- First gear stage of a small toy's wheel drive, on a motor at about 6,000 rpm.
- Motor shaft: smooth steel, Ø0.8, standing 4.5 mm out of the motor's face (the datum).
- It drives a nylon gear with 25 straight teeth, module 0.3, 20°, 2 mm wide. The gear's axis crosses 3.62 mm in front of the datum, 5.42 mm from the shaft's axis.
- Ratio 25 to 1. With the motor off, the gear must not turn it.
- When the toy is shoved, the gear brings up to 7.5 N mm, which pushes or pulls along the shaft.
- Free length in front of the datum: 7 mm.
- Greased, indoors; 400,000 a year.

A ratio of 25 on 25 teeth means a single start. On a 3.3 mm pitch diameter the lead of 0.94 mm makes an angle of 5.2°, so the gear can't drive it back at a friction above 0.09. The thread is thinned by 0.03 mm because the gear's teeth are straight and cross it at that angle.

Acetal runs well on nylon and moulds to size. The mould parts along the axis, and a sliding pin forms the bore.

The shaft is smooth, so only the grip of the bore holds the worm. Shoving gives 7.5 / 3.75 = 2 N along the shaft. The bore is 0.75 ± 0.03 mm, so it is tight at either limit, and about 0.9 mm of plastic surrounds it under the thread. It is 4 mm deep and blind: the shaft's end sets the position and leaves 0.5 mm to the motor.

The model, in FreeCAD:

```python
"""Worm. One start, right-handed; a thread's crest lies on x at z = 0. The motor's shaft bottoms in its bore.
z = 0 is the worm's free end, 5.5 mm in front of the motor's face, and z points toward the motor."""

import math
import FreeCAD as App
import Part
from FreeCAD import Vector

FIT = 0.1
LEAD_IN = 0.3
REAR_X = 24
MODULE = 0.3
AXLE_TEETH = 24
PINION_TEETH = 12
WORM_D = 3.3
WORM_L = 5
WORM_BORE = 0.75
MESH_PLAY = 0.02
WORM_BACKLASH = 0.03  # the thread is thinned by this, for the straight teeth that it crosses
MOTOR_X = 22.2
SHAFT_L = 4.5
GEAR_X = REAR_X - MODULE * (AXLE_TEETH + PINION_TEETH) / 2 - MESH_PLAY
WORM_X = GEAR_X - 2 * math.pi * MODULE
UP = Vector(0, 0, 1)
DOWN = Vector(0, 0, -1)


def rod(start, way, d, length, draft=0):
    """A round pin that is d across at its start, and narrows from there by the draft."""
    if draft:
        return Part.makeCone(d / 2, d / 2 - length * math.tan(math.radians(draft)), length, start, way)
    return Part.makeCylinder(d / 2, length, start, way)


def mouth(start, way, d):
    """The lead-in of a hole that begins at start and runs that way."""
    return rod(start, way, d + 2 * LEAD_IN, LEAD_IN + FIT, 45)


def half(r):
    return lead / 4 + WORM_BACKLASH / 2 + (r - WORM_D / 2) * math.tan(math.radians(20))


lead, tip, root = math.pi * MODULE, WORM_D / 2 + 0.9 * MODULE, WORM_D / 2 - 1.2 * MODULE
profile = Part.makePolygon([
    Vector(root, 0, -half(root)),
    Vector(tip + 0.1, 0, -half(tip + 0.1)),
    Vector(tip + 0.1, 0, half(tip + 0.1)),
    Vector(root, 0, half(root)),
    Vector(root, 0, -half(root)),
])
groove = Part.makeHelix(lead, lead, WORM_D / 2).makePipeShell([profile], True, True)

part = Part.makeCylinder(tip, WORM_L).rotated(Vector(0, 0, 0), UP, 50)
for turn in range(-2, 6):
    part = part.cut(groove.translated(Vector(0, 0, (turn + 0.5) * lead)))
part = part.cut(rod(Vector(0, 0, MOTOR_X - SHAFT_L - WORM_X), UP, WORM_BORE, WORM_L))
part = part.cut(mouth(Vector(0, 0, WORM_L), DOWN, WORM_BORE))

result = part
Part.show(result)
```
